A tool changer's upright shaft carries the arm, slides down 155 mm and is turned by either of two pinions with up to 247 N m. With the shaft raised and z = 0 on the housing's front face, these are its neighbours: a 40 mm locking ring and 36 mm arm from z = -86 to -30, with a set screw at -39; bushes of 45 mm bore at 10 to 58 and 32 mm at 320 to 362; a thrust washer at 67 that stops the descent; pinions at 68 to 148 and 238 to 318 and a guide at 165 to 221, all with six slots 12 wide between 46 and 53 mm diameter. The rear seal's outer lip is at 380, and above it the lift cylinder's M14 joint, with an 18 mm stud and M6 locking screw, pulls with 1.5 kN. One tool adds 53 N m of bending. 200 a year.

The stops place the spline. Its lower end must land on the washer at 67 after 155 mm, so it starts at 222. At 60 mm long it then has 44 mm in the upper pinion when raised, and 59 in the lower one when down.

The teeth are 11.96 wide for 0.04 mm of play. Their flanks ease by 0.8 mm over the last 5 mm, to find the next slots.

I turn the shaft from 42CrMo4, mill the spline, then induction harden and grind it. The body is 44.94 mm. A shoulder at 320 meets the rear bush as the upper stop. The 32 mm tail keeps its full size to 537, so it still fills the rear seal at the bottom of the stroke.

A 38 mm groove under the set screw keeps its mark off the arm's seat. It is the weakest section in the torque path: 16 x 247,000 / (π x 38³) = 23 MPa.

CAD program (CadQuery, mm):

```python
"""Shaft."""

import cadquery as cq

PARK = 33  # the arm lies along x; when parked it stands 90 - 33 degrees from a pair of slots
LIFT = 155
SPLINES = 6
SPLINE_D = 52
SPLINE_W = 12
SPLINE_L = 60
SPLINE_PHASE = 90 - PARK
SPLINE_PLAY = 0.04
POINT, POINT_L = 0.8, 5  # pointed tooth ends find the next slots wherever the arm stands in its backlash
RUN = 0.06
HOUSING_L = 372
BUSH_Z = 10
REAR_BUSH_L = 42
THRUST_Z = 67
ARM_X = -66
ARM_T = 36
HUB_T = 22
SET_Z = 27
SET_GROOVE_D = 38
SET_GROOVE_W = 11
SHAFT_D, SEAT_D, TAIL_D, TAIL_END_D, TAIL_STEP, SHAFT_END = 45, 40, 32, 30, 537, 554
SHAFT_START, SHOULDER, SPLINE_Z = ARM_X - HUB_T, HOUSING_L - BUSH_Z - REAR_BUSH_L, THRUST_Z + LIFT
SEAT_END = ARM_X + ARM_T + 1  # room to set the arm's height
JOINT_THREAD = 14
JOINT_STUD = 18
GRUB_D = 6
JOINT_LOCK_Z = SHAFT_END - JOINT_STUD / 2


def land(d, start, end, first=0.0, last=0.0):
    """One diameter with a chamfer at each end."""
    return [(d - 2 * first, start)] * bool(first) + [(d, start + first), (d, end - last)] + [(d - 2 * last, end)] * bool(last)


SET_SPAN = ARM_X + SET_Z - SET_GROOVE_W / 2, ARM_X + SET_Z + SET_GROOVE_W / 2
SHAFT = (land(SEAT_D - 0.03, SHAFT_START, SET_SPAN[0], 1) + land(SET_GROOVE_D, *SET_SPAN) + land(SEAT_D - 0.03, SET_SPAN[1], SEAT_END)
         + land(SHAFT_D - RUN, SEAT_END, SPLINE_Z, 0.8) + land(SPLINE_D, SPLINE_Z, SPLINE_Z + SPLINE_L, 0.5, 0.5)
         + land(SHAFT_D - RUN, SPLINE_Z + SPLINE_L, SHOULDER, 0, 0.5) + land(TAIL_D - RUN, SHOULDER, TAIL_STEP) + land(TAIL_END_D, TAIL_STEP + 3, SHAFT_END, 0, 0.5))

half, end = (SPLINE_W - SPLINE_PLAY) / 2, SPLINE_Z + SPLINE_L
flank = [(half - POINT, SPLINE_Z), (half, SPLINE_Z + POINT_L), (half, end - POINT_L), (half - POINT, end)]
tooth = (
    cq.Workplane("YZ")
    .polyline(flank + [(-y, z) for y, z in reversed(flank)])
    .close()
    .extrude(SPLINE_D)
)
gaps = (
    cq.Workplane("XY", origin=(0, 0, SPLINE_Z))
    .circle((SPLINE_D + 2) / 2)
    .circle((SHAFT_D - RUN) / 2)
    .extrude(SPLINE_L)
)
for k in range(SPLINES):
    gaps = gaps.cut(tooth.rotate((0, 0, 0), (0, 0, 1), SPLINE_PHASE + 360 * k / SPLINES))

result = (
    cq.Workplane("XZ")
    .polyline([(0, SHAFT_START)] + [(d / 2, z) for d, z in SHAFT] + [(0, SHAFT_END)])
    .close()
    .revolve(360, (0, 0, 0), (0, 1, 0))
    .cut(gaps)
    .copyWorkplane(cq.Workplane("XY", origin=(0, 0, SHAFT_END)))
    .hole(JOINT_THREAD, JOINT_STUD + 8)
    .copyWorkplane(cq.Workplane("XZ", origin=(0, -TAIL_END_D / 2, JOINT_LOCK_Z)))
    .hole(GRUB_D, TAIL_END_D / 2)
)
```
